When a drone's arm is folded, a magnet holds it by its aluminium motor pod, which needs something for the magnet to grip. The pod is a cylinder of 45 mm radius with a 3.1 mm hole in its side. The magnet is 13 mm across and flat, faces that hole squarely, and stops 1.3 mm short of the pod's skin at the intended fold angle. It pulls up to 60 N on thick steel. The contact closes at every folding, in spray residue and rinsing water. A year's production takes 4,000.

It must be magnetic and yet not rust, which rules out the common 300-series stainless steels. Grade 420 is magnetic and, hardened and then passivated after turning, resists rust fairly well; left soft, as the bar is usually sold, it rusts sooner. The button is turned and parted off from bar in one chucking.

The head is 12 mm across, just inside the magnet's 13 mm face, and 1.3 mm thick, so it fills the gap and becomes the stop of the folded arm. So thin a plate won't draw the full 60 N; the holding force has to be measured. A 3 mm stem, 3 mm long and chamfered at its tip, centres the button in the hole. Adhesive holds it, and also fills the 0.4 mm that the round pod leaves under the rim of the flat head.

CAD program (build123d, mm):

```python
"""Striker. The steel button on the pod that the magnet holds"""

from math import cos, radians, tan
from build123d import *

UP = (0, 0, 1)
STRIKER_D = 12
STRIKER_T = 1.3


def outline(points, plane=Plane.XY):
    """A closed polygon; a third number rounds that corner."""
    spots, bends = [Vector(p[:2]) for p in points], []
    for before, here, after, point in zip(spots[-1:] + spots[:-1], spots, spots[1:] + spots[:1], points):
        come, go = (here - before).normalized(), (after - here).normalized()
        half, r = radians(come.get_angle(go)) / 2, sum(point[2:])
        bends.append([here - come * r * tan(half), here + (go - come).normalized() * r * (1 / cos(half) - 1), here + go * r * tan(half)] if r else [here])
    edges = [Edge.make_three_point_arc(*bend) for bend in bends if len(bend) > 1] + [Edge.make_line(a[-1], b[0]) for a, b in zip(bends, bends[1:] + bends[:1])]
    face = Face(Wire(edges))
    return plane * (face if face.normal_at().Z > 0 else -face)


def turned(profile, at=(0, 0, 0), along=UP, mode=Mode.ADD):
    """A profile of (radius, height), revolved about the line through at."""
    axis = Plane(origin=at, z_dir=along)
    return revolve(outline(profile, Plane(origin=at, x_dir=axis.x_dir, z_dir=-axis.y_dir)), Axis(at, along), mode=mode)


STRIKER_PROFILE = [(1.2, -3), (1.5, -2.7), (1.5, 0), (STRIKER_D / 2, 0), (STRIKER_D / 2, STRIKER_T)]

with BuildPart() as button:
    turned([(0, STRIKER_PROFILE[0][1]), *STRIKER_PROFILE, (0, STRIKER_T)])

result = button.part
```
